Under a ball launcher's hopper lies this level floor, on which a rotating pocket disc pushes tennis balls of up to 68.6 mm to a drop point. Its top is 409 mm above the court; from the machine's centre (x right, y back) the disc's gearmotor hangs under it at x 0, y 36 with a 14 mm pilot and four M4 threads at x −9 and 33, 14 mm to each side of the shaft, the drop point is at x −61, y 62, two side frames stand 225 mm apart between their inner faces, with M5 screw holes at y −36 and 100, 15 mm below the floor's top, a rear wall behind it leans 2.6° forward, with its front face at y 158 at the wall's top and three M5 screw holes at x 0 and ±66, 17.5 mm below the floor's top, and the hopper is screwed down at x ±95, y −48 and x ±83, y 132. The balls weigh 57 N, a stalled disc reacts with 5 N m, the handle can pull on the rear edge with 430 N, and the yearly need is 2,000.

The deck ties both side frames and the rear wall together, so it has a 26 mm flange down each side and along the back. Each side flange takes two M5 screws and the rear one three. The handle's 430 N pulls square to the rear flange, about 143 N a screw, and runs on into the plane of the deck. The screws sit 17 mm below that plane, so the pull also bends the flange at its root: spread over the flange's 184 mm, 430 × 17 / (184 × 1.5² / 6) = 106 MPa, below the 140 MPa at which the softest DC01 yields.

In 1.5 mm DC01, a strip only 100 mm wide across the 225 mm span would carry the 57 N of balls at 57 × 225 / 4 / 37.5 = 85 MPa. The real deck is wider and flanged, so it sees less.

The drop hole is 76 mm, 7 mm more than the largest ball. The gearmotor's pilot fits a 14.15 mm hole, which centres the disc without setting. Laser cutting places all of these holes in one go, and pressed-in nuts take the hopper's screws where no spanner reaches. Powder coating covers the steel, after the nuts are pressed in. A coat of 0.1 mm would close the pilot's hole to 13.95 mm, too small for the pilot, so this hole and the nuts' threads must be plugged for coating.

The part in CadQuery (millimetres):

```python
"""Deck."""

import math
import cadquery as cq

PASSAGE = 76
DISC_Y = 36
WALL = 3
HEM_Z = 55
SEAM_Z = 412
REAR_Y, REAR_DRAFT = 176, 2.6  # the frame's flat rear wall at the hem
THIN, ALLOY = 1.5, 2  # a steel sheet and one of aluminium
PILOT_PLAY = 0.15
GEARBOX_HOLES = [(x, y) for x in (-9, 33) for y in (-14, 14)]
GEARBOX_PILOT = 14
UPRIGHT_X = 114
DECK_TOP = SEAM_Z - WALL
DECK_Z = DECK_TOP - THIN
DECK_FRONT, DECK_SIDE, DECK_REAR_HALF, DECK_LIP = -82, (-58, 120), 92, 26
POCKET_R = 66
DROP_ANGLE = 157


def tan(degrees):
    return math.tan(math.radians(degrees))


def polar(r, degrees, centre=(0, 0)):
    return centre[0] + r * math.cos(math.radians(degrees)), centre[1] + r * math.sin(math.radians(degrees))


def rear_y(z, out=0):
    """The frame's rear wall at a height, or a plane that lies so far outside it."""
    return REAR_Y - (z - HEM_Z) * tan(REAR_DRAFT) + out / math.cos(math.radians(REAR_DRAFT))


REAR_OUT = cq.Vector(0, math.cos(math.radians(REAR_DRAFT)), math.sin(math.radians(REAR_DRAFT)))
# on the rear wall, y up along it; z points backward
REAR = cq.Plane(origin=(0, rear_y(0), 0), xDir=(-1, 0, 0), normal=REAR_OUT)

DROP = polar(POCKET_R, DROP_ANGLE, (0, DISC_Y))
HOPPER_HOLES = [(side * x, y) for x, y in ((95, -48), (83, 132)) for side in (-1, 1)]
CLEARANCE = {3: 3.4, 4: 4.5, 5: 5.5, 6: 6.6, 8: 8.5, 10: 10.5}
CLINCH = {4: (5.4, 7.9, 2), 5: (6.4, 8.7, 2), 6: (8.7, 11, 4)}  # self-clinching nuts: shank, body, height


def leg(width, corner=3):
    """A flat flange that hangs from its outside corner on the x axis and faces +y."""
    return (
        cq.Workplane("XY")
        .box(width, THIN, DECK_LIP)
        .edges("|Y and <Z")
        .fillet(corner)
        .translate((0, -THIN / 2, -DECK_LIP / 2))
    )


def bend(body, outside, inside):
    """Rounds the sharp corner of a flange, given the middles of its outside and inside edges."""
    return (
        body.edges(cq.selectors.NearestToPointSelector(inside))
        .fillet(THIN)
        .edges(cq.selectors.NearestToPointSelector(outside))
        .fillet(2 * THIN)
    )


half, back = UPRIGHT_X - THIN, rear_y(DECK_TOP, -ALLOY)

# the flat sheet
right = [
    (half - 30, DECK_FRONT),
    (half - 6, DECK_SIDE[0]),
    (half, DECK_SIDE[0]),
    (half, DECK_SIDE[1]),
    (DECK_REAR_HALF, DECK_SIDE[1]),
    (DECK_REAR_HALF, back),
]
deck = (
    cq.Workplane("XY", origin=(0, 0, DECK_Z))
    .polyline(right + [(-x, y) for x, y in right[::-1]])
    .close()
    .extrude(THIN)
    .edges("|Z and <Y")
    .fillet(10)
)
for y, radius in zip(DECK_SIDE, (2, 4)):
    inner_corners = cq.selectors.BoxSelector((1 - half, y - 1, DECK_Z), (half - 1, y + 1, DECK_TOP))
    deck = deck.edges("|Z").edges(inner_corners).fillet(radius)

# side and rear flanges
side_middle = sum(DECK_SIDE) / 2
for side in (-1, 1):
    flange = leg(DECK_SIDE[1] - DECK_SIDE[0]).rotate((0, 0, 0), (0, 0, 1), -90 * side)
    deck = deck.union(flange.translate((side * half, side_middle, DECK_TOP)))
    deck = bend(deck, (side * half, side_middle, DECK_TOP), (side * (half - THIN), side_middle, DECK_Z))

flange = leg(2 * DECK_REAR_HALF).rotate((0, 0, 0), (1, 0, 0), REAR_DRAFT)
deck = deck.union(flange.translate((0, back, DECK_TOP)))
deck = bend(deck, (0, back, DECK_TOP), (0, rear_y(DECK_Z, -ALLOY - THIN), DECK_Z))

# passage, feed motor and hopper screws
sheet = cq.Workplane("XY", origin=(0, 0, DECK_Z - 1))
deck = (
    deck.cut(sheet.center(*DROP).circle(PASSAGE / 2).extrude(THIN + 2))
    .cut(sheet.center(0, DISC_Y).circle((GEARBOX_PILOT + PILOT_PLAY) / 2).extrude(THIN + 2))
    .cut(sheet.center(0, DISC_Y).pushPoints(GEARBOX_HOLES).circle(CLEARANCE[4] / 2).extrude(THIN + 2))
    .cut(sheet.pushPoints(HOPPER_HOLES).circle(CLINCH[5][0] / 2).extrude(THIN + 2))
)

# deck screws, through both side flanges
deck = deck.cut(
    cq.Workplane("YZ")
    .pushPoints([(y, DECK_TOP - 15) for y in (-36, 100)])
    .circle(CLINCH[5][0] / 2)
    .extrude(UPRIGHT_X, both=True)
)

# handle bracket screws, through the rear flange
deck = deck.cut(
    cq.Workplane(REAR)
    .pushPoints([(x, 392) for x in (-66, 0, 66)])
    .circle(CLINCH[5][0] / 2)
    .extrude(-(ALLOY + THIN + 1))
)

result = deck
```
